This shaft joins the two cranks of a bicycle and turns in a sealed bearing unit. Positions are from its middle.

- Length: 124.5 mm.
- Each end enters a JIS square crank hole: 12.65 mm across the flats at the tip, 2 degrees a face, at least 15 mm of flat.
- An M8 x 1 bolt reaches 17 mm into each end. A puller pushes on the end face.
- Two ball bearings, 16 mm bore (+0/-0.008) and 10 mm wide, are pressed on from the ends and sit between about 20.5 and 30.5 mm. Their corners clear only a 0.3 mm radius.
- A plastic collar, 5 mm long and moulded to suit the shaft, backs each bearing. Its outer face lies at 20.4 mm, and the shaft must stop it against 300 N.
- A fixed tube of 28 mm bore surrounds the middle.
- Repeated load: 1,000 N on a pedal 63 mm beyond the tip, with 170 N m of torque.
- Wet use; 200,000 a year.

Bending and torque repeat with every pedal stroke, so the shape avoids sharp corners and the surface is hard. I use 16MnCr5, carburised, then blackened and oiled.

The middle is 18 mm thick and 30.8 mm long. Both ends are extruded cold from it; 15.8 mm takes 23% off the area, an easy reduction. Cones at 30 degrees to the axis lead down to the seats through 5 mm blends. The collars cover these blends, so the bearings' small corners never meet them.

The seats are ground to 16.001 to 16.009 mm for a light press fit. Outside them the shaft drops to 15.8 mm, so the bearings slide freely until they reach their seats.

The square's root is the weakest section. Each milled flat runs out at about 15 degrees through an 8 mm radius, with 16.6 mm left straight. The bolt thread is 20 mm deep with drilled room beyond, and its 60 degree mouth serves as the grinding centre.

The model, in CadQuery:

```python
"""Spindle."""

from math import radians, tan
import cadquery as cq

BEARING_BORE = 16
BEARING_W = 10
SPAN = 41  # between the bearings
END_GAP = 0.2  # the left bearing's inner ring stands clear of its plastic collar, so that the fixed tube alone spaces the bearings
SPINDLE_L, SHANK_D = 124.5, 15.8
MIDDLE_D, SHOULDER_ANGLE, SHOULDER_R = 18, 30, 5  # each shoulder is a cone, ground in one blend with its seat
SEAT_D, SEAT_LEAD = BEARING_BORE + 0.005, 0.6  # k5 bearing seat
SQUARE, TAPER = 12.65, 2  # JIS square taper: across the flats at the tip, degrees a face
FLAT_L, RUNOUT_L, RUNOUT_R = 17.5, 4, 8
CORNER_TIP_D, CORNER_ROOT_D, TIP_CHAMFER = 15, 15.4, 0.7
BOLT_D = 8
BOLT_DEPTH = 20
DRILL_D, DRILL_DEPTH, DRILL_POINT = 7, 23, 140
CENTRE_D, CENTRE_ANGLE = 9, 60  # the hole's mouth is the centre for grinding
STOPPER_L = 5
TIP = SPINDLE_L / 2
SHOULDER = (SPAN - END_GAP) / 2 - STOPPER_L
SEAT_END = SPAN / 2 + BEARING_W
DRILL_TIP = DRILL_DEPTH + DRILL_D / 2 / tan(radians(DRILL_POINT / 2))


def cone_length(d):
    """How far a shoulder's cone runs from the spindle's middle diameter down to d."""
    return (MIDDLE_D - d) / 2 / tan(radians(SHOULDER_ANGLE))


SEAT_ROOT = (SEAT_D / 2, SHOULDER + cone_length(SEAT_D))
SPINDLE_END = [
    (CORNER_TIP_D / 2 - TIP_CHAMFER, TIP),
    (CORNER_TIP_D / 2, TIP - TIP_CHAMFER),
    (CORNER_ROOT_D / 2, TIP - FLAT_L),
    (SHANK_D / 2, TIP - FLAT_L - RUNOUT_L),
    (SHANK_D / 2, SEAT_END + SEAT_LEAD),
    (SEAT_D / 2, SEAT_END),
    SEAT_ROOT,
    (MIDDLE_D / 2, SHOULDER),
]
FLAT_TIP = (SQUARE / 2, TIP)
FLAT_ROOT = (SQUARE / 2 + FLAT_L * tan(radians(TAPER)), TIP - FLAT_L)
FLAT_RUNOUT = (SEAT_D / 2, TIP - FLAT_L - RUNOUT_L)

section = (
    cq.Sketch()
    .polygon([(0, TIP), *SPINDLE_END, (MIDDLE_D / 2, 0), (0, 0), (0, TIP)])
    .vertices(cq.NearestToPointSelector((*SEAT_ROOT, 0)))
    .fillet(SHOULDER_R)
)
spindle = cq.Workplane("XZ").placeSketch(section).revolve(360, (0, 0, 0), (0, 1, 0))

# four tapered flats, each with a blended run-out
flat = (
    cq.Sketch()
    .polygon([FLAT_TIP, FLAT_ROOT, FLAT_RUNOUT, (SEAT_D / 2, TIP), FLAT_TIP])
    .vertices(cq.NearestToPointSelector((*FLAT_ROOT, 0)))
    .fillet(RUNOUT_R)
)
flat_cut = cq.Workplane("XZ").placeSketch(flat).extrude(SHANK_D / 2, both=True)
for k in range(4):
    spindle = spindle.cut(flat_cut.rotate((0, 0, 0), (0, 0, 1), 90 * k))

# hole for the crank bolt
spindle = (
    spindle.faces(">Z")
    .workplane(origin=(0, 0, TIP))
    .cskHole(BOLT_D, CENTRE_D, CENTRE_ANGLE, BOLT_DEPTH)
    .faces(">Z")
    .workplane(origin=(0, 0, TIP))
    .hole(DRILL_D, DRILL_DEPTH)
)
drill_point = cq.Solid.makeCone(0, DRILL_D / 2, DRILL_TIP - DRILL_DEPTH, pnt=cq.Vector(0, 0, TIP - DRILL_TIP))
spindle = spindle.cut(cq.Workplane(obj=drill_point))

result = spindle.mirror("XY", union=True)
```
